400 uprights a year are needed for the corners of robot cargo cabinets, one design for all four. Each joins a floor plate to a head plate 697 mm above it, by one M5 screw on its axis at each end. A sheet liner is fixed to its inner side by M4 screws that come through from outside, 95, 320 and 650 mm above the floor plate. At the rear, the uprights also hold door hinges and a lock with M4 screws, and these must be adjustable in height to suit the door. With a full payload set down in one corner, an upright takes up to 200 N. There is room for a section of up to 21 mm square.

Adjustable hinges point to a slotted profile: nuts slide in its grooves and clamp at any height, with no drilled pattern for left or right. I choose stock 20 × 20 mm extrusion in 6063-T6 with 6 mm slots. It only has to be sawn to 697 mm, tapped at both ends and drilled across three times, and no die has to be paid for.

The 4.2 mm core is tapped M5, 15 mm deep at both ends. Three 4.5 mm holes run right across for the liner's screws. They lie in the middle of the slots, whose lips, 6.2 mm apart, support a flanged screw head.

About 150 mm² of metal is left at such a hole, so 200 N gives 200/150 = 1.3 MPa. Strength decides nothing here; screw room and stiffness do. All four slots are alike, so any post fits any corner.

The part in FreeCAD (millimetres):

```python
"""Cabinet post."""

import FreeCAD as App
import Part
from FreeCAD import Vector

SILL_Z = 290
HEAD_Z = 986
TOP_Z = HEAD_Z + 1
PROFILE = 20
PROFILE_LIP = 1.6
LINER_SCREW_Z = (385, 610, 940)
CLEAR = {3: 3.4, 4: 4.5, 5: 5.5, 6: 6.6, 8: 9}
ORIGIN = Vector(0, 0, 0)
UP = Vector(0, 0, 1)
RIGHT = Vector(1, 0, 0)


def blind(size, deep):
    """The room of a blind tapped hole, below z = 0."""
    return Part.makeCylinder(size / 2, deep, Vector(0, 0, -deep))


PROFILE_SLOT = [(10, -3.1), (10 - PROFILE_LIP, -3.1), (10 - PROFILE_LIP, -5.8), (7, -5.8), (4, -2.8), (4, 2.8), (7, 5.8), (10 - PROFILE_LIP, 5.8), (10 - PROFILE_LIP, 3.1), (10, 3.1)]


def profile(length):
    """A length of the slotted profile, standing on z = 0."""
    bar = Part.makeBox(PROFILE, PROFILE, length, Vector(-PROFILE / 2, -PROFILE / 2, 0))
    bar = bar.makeFillet(1.5, [e for e in bar.Edges if e.Length > PROFILE + 1])
    outline = Part.makePolygon([Vector(x, y, 0) for x, y in PROFILE_SLOT + PROFILE_SLOT[:1]])
    slot = Part.Face(outline).extrude(UP * length)
    slots = [slot.rotated(ORIGIN, UP, angle) for angle in (0, 90, 180, 270)]
    return bar.cut(slots + [Part.makeCylinder(2.1, length)])


post = profile(TOP_Z - SILL_Z)
post = post.cut([
    blind(5, 15).rotated(ORIGIN, RIGHT, 180),
    blind(5, 15).translated(Vector(0, 0, TOP_Z - SILL_Z)),
])
# the liner's screws come through from outside
post = post.cut([
    Part.makeCylinder(CLEAR[4] / 2, 2 * PROFILE, Vector(-PROFILE, 0, z - SILL_Z), RIGHT)
    for z in LINER_SCREW_Z
])

result = post.removeSplitter()
Part.show(result)
```
